A 98 mm lidar has to be mounted on a slim round post on top of a robot's mast. This part joins the two. Angles and distances are from the common axis.

1. The post is 38 mm across, with three M4 threads on a 26 mm circle at 0°, 130° and 230°.
2. The lidar has a flat base with three M4 threads, 8 mm deep, on a 76 mm circle at 0°, 120° and 240°. It covers the post's screws completely.
3. The lidar's lead leaves its base 33 mm from the axis, at 180°. It is 6 mm thick and must pass down beside the post.
4. The lidar weighs 1 kg and sees jolts of 5 g.
5. Nothing may stand out far enough to catch a sleeve or a branch.

It is painted and used outdoors, 40 a year.

The post's screw circle lies under the lidar and the lidar's own circle lies outside the post. So one set of screws goes in from above and the other from below, through the same disc.

The lidar's flat base rests on top, and no screw head may stand proud there. The three post screws are countersunk and sit 0.3 mm below the face. In an 8 mm plate their cones leave more than 5 mm of metal underneath. From below, three 4.5 mm holes pass the lidar's screws, and M4 × 14 then reaches 6 mm into its 8 mm threads.

The lead gets a 14 mm hole, whose near edge is 7 mm outside the post. At 100 mm across, the disc stands only 1 mm beyond the lidar.

It is cut by laser from 6061-T6 plate, then drilled and countersunk. Tumbling rounds its edges before the paint.

The part in CadQuery (millimetres):

```python
"""Lidar plate."""

import math

import cadquery as cq

CLEAR = {2.5: 2.7, 3: 3.4, 4: 4.5, 5: 5.5, 6: 6.6, 8: 9.0, 10: 11.0}  # ISO 273
SUNK_HEAD = 2.24  # ISO 10642, times the thread
LIDAR_PCD = 76
LIDAR_LEAD = -33
POST_PCD = 26
LIDAR_PLATE = (100, 8)
POST_SCREWS = (0, 130, 230)  # uneven, so that the lidar goes on one way only


def at_angles(pcd, angles):
    return [
        (pcd / 2 * math.cos(math.radians(angle)), pcd / 2 * math.sin(math.radians(angle)))
        for angle in angles
    ]


d, t = LIDAR_PLATE
plate = (
    cq.Workplane("XY")
    .circle(d / 2)
    .extrude(t)
    .faces(">Z")
    .workplane(origin=(0, 0, t))
    .pushPoints(at_angles(POST_PCD, POST_SCREWS))
    .cskHole(CLEAR[4], SUNK_HEAD * 4 + 2 * 0.3, 90)
    .polarArray(LIDAR_PCD / 2, 0, 360, 3)
    .hole(CLEAR[4])
    .pushPoints([(LIDAR_LEAD, 0)])
    .hole(14)
)

result = plate
```
